The fastest wheel in a small servo gearbox takes power from the motor pinion and hands it to a second pinion fixed at its centre. z = 0 is its lowest face; mm.

- Motor pinion: 10 teeth, module 0.3, 20°, shift +0.4, centre distance 8.7, present from z = −0.7 to 1.3
- Reduction 4.8:1
- Centre pinion: 11 teeth, module 0.3, shift +0.45, root 2.82; its teeth are turned down to 3.6 over the lowest 1.0
- Below: a fixed 4 mm bush at z = −0.05, on which the gear may rest; plastic floor at z = −0.2
- Above: another wheel turns at z = 1.35
- Around: a wall at a radius of 7.55
- 35 mN m at stall; up to 5,200 rpm; greased
- 30,000 pieces yearly

Inertia matters most in the wheel next to the motor, so I use aluminium rather than brass or steel. The tooth load allows it: 7.9 mN m/1.5 mm = 5.3 N at the motor pinion, or 6.6 N per millimetre on a 0.8 mm face. 7075-T6 is strong enough, and hard anodising protects the flanks from wear.

It has 48 teeth with a shift of −0.4, which cancels the pinion's shift. The tip diameter is 14.76 mm and clears the wall by 0.17 mm. Teeth are cut 0.045 mm thin so that the mesh stays free if the centres close up.

A 6 mm hub, 0.2 mm high, rests on the bush and holds the toothed rim 0.35 mm above the floor. The whole wheel is 1.0 mm thick, 0.35 mm below its neighbour.

The centre hole is broached to the pinion's own tooth form with 0.015 mm of grip, so torque passes through teeth and not friction alone. A cone at the top leads the pinion in.

CAD program (FreeCAD, mm):

```python
"""First wheel."""

import FreeCAD as App
import Part
from FreeCAD import Vector
from math import acos, cos, pi, radians, sin, tan

LEAD_IN = 0.3


class Gear:
    def __init__(self, module, teeth, shift=0, backlash=0.015, pressure_angle=20):
        self.module = module
        self.teeth = teeth
        self.shift = shift
        self.backlash = backlash
        self.pressure_angle = pressure_angle

    @property
    def pitch_d(self):
        return self.module * self.teeth

    @property
    def tip_d(self):
        return self.pitch_d + 2 * self.module * (1 + self.shift)

    @property
    def root_d(self):
        return self.pitch_d - 2 * self.module * (1.25 - self.shift)


WHEEL_BACKLASH = 0.045  # the wheels' teeth are cut thin, so that no mesh binds with its seats at their closest
WHEEL_1 = Gear(0.3, 48, -0.4, WHEEL_BACKLASH)
PINION_1 = Gear(0.3, 11, 0.45, 0.02)


def involute(angle):
    return tan(angle) - angle


SPIGOT_1_D = 3.6
SPIGOT_GRIP = 0.015
WHEEL_1_T = 0.8
WHEEL_1_HUB_D, WHEEL_1_HUB_H = 6.0, 0.2
SEAT_1 = WHEEL_1_HUB_H + WHEEL_1_T


def polar(radius, angle):
    return Vector(radius * cos(angle), radius * sin(angle), 0)


def cylinder_between_teeth(gear, diameter, z0, z1):
    """A cylinder about Z with its seam in the middle of a tooth gap."""
    cylinder = Part.makeCylinder(diameter / 2, z1 - z0, Vector(0, 0, z0))
    return cylinder.rotated(Vector(0, 0, 0), Vector(0, 0, 1), 180 / gear.teeth)


def tooth_gaps(gear):
    """All gaps of an involute gear that has a tooth on +X; their roots are round."""
    alpha = radians(gear.pressure_angle)
    base, root, outer = gear.pitch_d / 2 * cos(alpha), gear.root_d / 2, gear.tip_d / 2 + 0.02
    tooth = (gear.module * (pi / 2 + 2 * gear.shift * tan(alpha)) - gear.backlash) / gear.pitch_d

    def flank(radius, side):
        half_gap = pi / gear.teeth - tooth - involute(alpha) + involute(acos(min(base / radius, 1)))
        return polar(radius, side * half_gap)

    foot = root + gear.module / 4
    start = max(base, foot)
    edges = []
    for side in (1, -1):
        curve = Part.BSplineCurve()
        curve.interpolate([flank(start + (outer - start) * share, side) for share in (0, 0.15, 0.4, 0.7, 1)])
        edges.append(curve.toShape())
        if foot < base:
            edges.append(Part.LineSegment(flank(foot, side), flank(base, side)).toShape())
    edges.append(Part.Arc(flank(foot, 1), Vector(root, 0, 0), flank(foot, -1)).toShape())
    tip = Vector(outer + gear.module, 0, 0)
    edges.append(Part.LineSegment(flank(outer, 1), tip).toShape())
    edges.append(Part.LineSegment(tip, flank(outer, -1)).toShape())
    gap = Part.Face(Part.Wire(Part.sortEdges(edges)[0]))
    return Part.makeCompound([
        gap.rotated(Vector(0, 0, 0), Vector(0, 0, 1), (i + 0.5) * 360 / gear.teeth)
        for i in range(gear.teeth)
    ])


def teeth_cutter(gear, z0, z1):
    return tooth_gaps(gear).translated(Vector(0, 0, z0)).extrude(Vector(0, 0, z1 - z0))


def toothed_hole(pinion, spigot_d, depth):
    """The broached hole of a wheel, which grips the turned-down teeth of its pinion."""
    hole = cylinder_between_teeth(pinion, spigot_d - SPIGOT_GRIP, 0, depth)
    return hole.cut(teeth_cutter(pinion, 0, depth))


def hole_mouth(pinion, z):
    """The lead-in of a toothed hole that opens upward at z."""
    radius = pinion.root_d / 2 + LEAD_IN
    return Part.makeCone(0, radius, radius, Vector(0, 0, z - radius))


wheel = cylinder_between_teeth(WHEEL_1, WHEEL_1.tip_d, WHEEL_1_HUB_H, SEAT_1)
wheel = wheel.fuse(Part.makeCylinder(WHEEL_1_HUB_D / 2, WHEEL_1_HUB_H))
wheel = wheel.cut(teeth_cutter(WHEEL_1, 0, SEAT_1))
wheel = wheel.cut(toothed_hole(PINION_1, SPIGOT_1_D, SEAT_1))
wheel = wheel.cut(hole_mouth(PINION_1, SEAT_1))

result = wheel
Part.show(result)
```
